- Holds one rear castor of a 2.5 t garage jack out from the frame's side plate, which is upright S355, 5 mm thick, and flat but for its foot.
- Datum: the point on the plate's outer face level with the castor's seat, 89 mm above the floor, and square across from its stem.
- Castor: upright M16 stem, 30 mm long, 68 mm out from the plate. A nut and spring washer need 18.3 mm of it. The head is 40 mm across.
- The castor swivels full circle, and its wheel sweeps a radius of 47 mm about the stem. The wheel's top is 25 mm below the seat; above that the fork sweeps 29 mm.
- Two bolt heads stand 12 mm proud of the plate, 24 mm across: one 16 mm behind and 29 mm below the datum, one 22 mm behind and 58 mm below.
- The plate's foot is folded outward along its lower edge. From 83 mm ahead of the datum forward it stands 25 mm out, its top 70 mm below the datum, with a 6 mm radius in the corner; behind that it runs out.
- Load: 7 kN upward at the stem.
- Wet floors with road salt.
- 8,000 a year.

The castor's 7 kN acts 68 mm from the side plate, a moment of 476 Nm at the root. A flat strip 77 mm wide and 5 mm thick would see about 1,480 MPa there, so the bracket needs depth. It is 5 mm S355, blanked, pierced and folded down along both edges, then welded to the plate and powder coated.

The front flap folds by 51°, so that it leans away from the castor. Measured down its slope from the bend it is 80 mm deep beside the plate, and ends 5.6 mm above the plate's foot. It keeps that depth only within about 29 mm of the plate, as the moment falls towards the stem. Level with the wheel's top it is already 55 mm from the stem, clear of the 47 mm sweep. Towards the tip it shrinks to 10 mm. The rear flap folds square, behind the bolt heads, and below its bend it tapers from 20 to 6 mm.

The top narrows from 77 mm at the plate to 47 mm at its end, 103 mm out, and covers the castor's head. The 16.5 mm hole clears the stem, and 25 mm of thread remains above the plate.

CAD program (FreeCAD, mm):

```python
"""Far castor bracket."""

import FreeCAD as App
import Part
from FreeCAD import Vector

PLATE, BEND_R = 5, 6
INSIDE = 88  # half the room between the side plates
OUTSIDE = INSIDE + PLATE
CASTOR_Y = 161
WING_W = 103


def polygon(points):
    return Part.Face(Part.makePolygon([*points, points[0]]))


def frame(origin, x_dir, normal):
    y_dir = normal.cross(x_dir)
    return App.Placement(origin, App.Rotation(x_dir, y_dir, normal, "ZXY"))


def flange(edge, length, angle, outline, t, radius=BEND_R):
    """A bend and the flat beyond it. edge lies on the sheet's inner face: x along the bend, y outward, z to the bend's centre."""
    centre, axis = Vector(0, 0, radius), Vector(1, 0, 0)
    bend = polygon(
        [Vector(0, 0, -t), Vector(length, 0, -t), Vector(length, 0, 0), Vector(0, 0, 0)]
    ).revolve(centre, axis, angle)
    flat = polygon(
        [Vector(x, y, -t) for x, y in [(0, 0), (length, 0), *outline]]
    ).extrude(Vector(0, 0, t))
    corners = [
        e for e in flat.Edges if e.BoundBox.ZLength > t / 2 and e.CenterOfMass.y > 1
    ]
    flat = flat.makeFillet(0.7 * t, corners)
    flat.rotate(centre, axis, angle)
    flap = bend.fuse(flat)
    flap.Placement = edge
    return flap


front, back = Vector(-42, 0, 0), Vector(35, 0, 0)
front_tip, back_tip = Vector(-28, WING_W, 0), Vector(19, WING_W, 0)
wing = polygon([front, back, back_tip, front_tip]).extrude(Vector(0, 0, PLATE))
wing = wing.cut(Part.makeCylinder(16.5 / 2, PLATE, Vector(0, CASTOR_Y - OUTSIDE, 0)))
length = (front_tip - front).Length
wing = wing.fuse(
    flange(
        frame(front_tip, front - front_tip, Vector(0, 0, -1)),
        length,
        51,
        [(length + 7, 80), (82, 80), (62, 32), (0, 10)],
        PLATE,
    )
)
length = (back_tip - back).Length
wing = wing.fuse(
    flange(
        frame(back, back_tip - back, Vector(0, 0, -1)),
        length,
        90,
        [(length, 6), (0, 20)],
        PLATE,
    )
)

result = wing.removeSplitter()
Part.show(result)
```
